- Locks a sprung hand lever into a toothed rim, which sets the front wheel height of a lawn edger.
- Datum: the lever's inner face. Tooth tops are 2.5 mm from it and notch floors 5.5 mm. Notches are 8.4 mm wide.
- Held in the lever, 1.2 mm thick, and a 1.5 mm backing strip on its outer side. Both have 5.1 mm holes.
- The user lifts the lever about 2.8 mm at this point to free it.
- Side load from the teeth: 350 N.
- Must not loosen or turn the lever's hole oval.
- Mud, water and grit; 30,000 a year.

The load is across the pin and tries to tip it out of a thin lever, so the pawl is a solid shouldered stud riveted through both sheets. It is cold headed from 23MnB4 bolt steel, zinc plated, and its tail is set over at assembly.

The nose is 8 mm in diameter, 0.4 mm less than the notch. It is 4.6 mm long, so it enters the teeth by 2.1 mm, stays 0.9 mm off the notch floor and comes free within the 2.8 mm lift. Its shoulder bears on the lever.

The shank is 5 mm. With the load in the middle of the engaged length, 350 N × 3.55 mm on 12.3 mm³ gives 101 MPa in bending. The riveted head is 7.5 mm across and 1.6 mm high.

The model, in OpenSCAD:

```openscad
// Pawl.

$fn = 96;

HEIGHT_T = 1.2;
PAWL_D = 8;
PAWL_H = 4.6;
PAWL_SHANK = 5;
PAWL_HEAD = [7.5, 1.6];
PAWL_FILLET = 0.3;
STRIP_T = 1.5;

riveted = true;

eps = 0.01;

grip = HEIGHT_T + STRIP_T;
d = PAWL_HEAD[0];
high = PAWL_HEAD[1];
// a riveted shank runs a little way into its head
shank = riveted ? grip + eps : grip + high * pow(d / PAWL_SHANK, 2);

// disc below z = 0, its bottom edge rounded
module body() {
    r = PAWL_D / 2;
    f = PAWL_FILLET;
    rotate_extrude()
        polygon(concat(
            [[0, 0], [0, -PAWL_H]],
            [for (a = [-90 : 7.5 : 0])
                [r - f + f * cos(a), -PAWL_H + f + f * sin(a)]],
            [[r, 0]]
        ));
}

union() {
    body();
    translate([0, 0, -eps])
        cylinder(d = PAWL_SHANK, h = shank + eps);
    if (riveted)
        translate([0, 0, grip])
            cylinder(d = d, h = high);
}
```
